Where the lead leaves a servo's case, something must keep dust out and take the tugs that would otherwise reach the solder joints.

- Lead: flat, three wires of 1.2 mm side by side, 3.6 × 1.2 in all.
- Opening: half in the cover and half in the case above it. It is 5.6 mm wide at the seam and narrows by 4° a side above and below. It reaches 2.0 mm below the seam and 0.8 mm above. The lead's centre is 0.6 mm below the seam.
- End wall: 1.65 mm thick below the seam, 0.8 mm above.
- Inside, a circuit board begins 2.8 mm from the wall's outer face. The floor is 3 mm below the seam.
- Oil, grease, grit and damp are present. The part is threaded on the lead before soldering, then closed in between the two case pieces.

Rubber can seal the split opening and grip the lead at once, and NBR stands the grease. The body follows the opening's shape but is 0.15 mm larger all round, so closing the case squeezes it. The way for the lead is 3.7 × 1.25 mm. The lead threads through easily, and the squeeze then takes up that small clearance.

A flange 0.9 mm thick stands on each side of the wall, 0.6 mm larger than the opening all round. The inner one takes a pull on the lead and the outer one a push. They are 1.7 mm apart for the 1.65 mm wall. The inner flange ends 0.2 mm short of the board.

Outside, a nose 1 mm long supports the lead where it starts to bend. The section is widest at the seam, so the mould parts there, and a slide forms the lead's way.

The model, in build123d:

```python
"""Grommet, drawn in its place in the case: the end wall's outer face is at x = 20.2, the seam at z = 4, and z points up from the case's underside."""

from math import radians, tan
from build123d import *

CASE_L = 40.4
SEAM_LOW = 4.0
LIP_T = 0.8
LIP_PLAY = 0.05
REBATE_WALL = 0.8
LEAD_D = 1.2
LEAD_Z = 3.4
NOTCH_W, NOTCH_H, GROMMET_SQUEEZE, FLANGE, FLANGE_T, NOSE_L = 5.6, 2.8, 0.15, 0.6, 0.9, 1.0
COVER_WALL = REBATE_WALL + LIP_PLAY + LIP_T


def notch(x, grow=0.0):
    """The grommet's notch in the output end wall. It is widest at the seam."""
    half, low, high, lean = NOTCH_W / 2 + grow, LEAD_Z - NOTCH_H / 2 - grow, LEAD_Z + NOTCH_H / 2 + grow, tan(radians(4))
    side = [(half - (SEAM_LOW - low) * lean, low), (half, SEAM_LOW), (half - (high - SEAM_LOW) * lean, high)]
    with BuildSketch(Plane.YZ.offset(x)) as section:
        Polygon(*side, *[(-y, z) for y, z in reversed(side)], align=None)
    return section.sketch


GROMMET_FROM, GROMMET_TO = CASE_L / 2 - COVER_WALL - 0.05 - FLANGE_T, CASE_L / 2 + FLANGE_T + NOSE_L


def lead_way(x):
    with BuildSketch(Plane.YZ.offset(x)) as way:
        with Locations((0, LEAD_Z)):
            RectangleRounded(3 * LEAD_D + 0.1, LEAD_D + 0.05, LEAD_D / 2)
    return way.sketch


with BuildPart() as grommet:
    extrude(notch(GROMMET_FROM, GROMMET_SQUEEZE), amount=GROMMET_TO - GROMMET_FROM)
    for x in (GROMMET_FROM, CASE_L / 2):
        extrude(notch(x, FLANGE), amount=FLANGE_T)
    extrude(lead_way(GROMMET_FROM), amount=GROMMET_TO - GROMMET_FROM, mode=Mode.SUBTRACT)

result = grommet.part
```
